Ball rails and motor tracks are screwed to the granite parts of a wafer stage, and granite cannot hold an M3 thread itself. Each thread therefore sits in a blind hole, 7.2 mm across and 12.7 mm deep; the rail or track must rest on the stone around it and not on the threaded piece, and its screw reaches 5.5 to 7 mm below the stone's face. The thread must withstand tightening in a clean room where the stone is wiped with isopropanol, and 45 to a stage makes 900 a year.

What is missing is a metal thread that can be bonded into stone and stays below its face. I turn it from stainless steel 303, which cuts freely and does not rust when wiped; 900 a year is steady work for a bar lathe and needs no tooling.

At 7 mm across it leaves 0.1 mm of epoxy all round. At 12 mm long it can sit 0.2 mm under the face, with 0.5 mm left for glue below. A groove at mid-length, 2 mm wide and 0.5 mm deep, fills with epoxy, so a pull has to shear a solid ring as well as the bond.

The threaded hole is blind, with a 2.5 mm floor that keeps epoxy out. It is 9.5 mm deep. The longest screw enters 6.8 mm, more than two diameters, and 2.7 mm remains for the tap's lead.

CAD program (FreeCAD, mm):

```python
"""Insert M3."""

import FreeCAD as App
import Part
from FreeCAD import Vector

INSERTS = {3: (7, 12), 4: (9, 13), 6: (12, 19), 8: (15, 24)}  # diameter and length
INSERT_FLOOR = 2.5


def make_insert(m):
    d, length = INSERTS[m]
    body = Part.makeCylinder(d / 2, length, Vector(0, 0, -length))
    # keys into the epoxy
    base = Vector(0, 0, -length / 2 - 1)
    groove = Part.makeCylinder(d / 2 + 1, 2, base).cut(Part.makeCylinder(d / 2 - 0.5, 2, base))
    depth = length - INSERT_FLOOR
    hole = Part.makeCylinder(m / 2, depth, Vector(0, 0, -depth))
    return body.cut(groove).cut(hole)


result = make_insert(3)
Part.show(result)
```
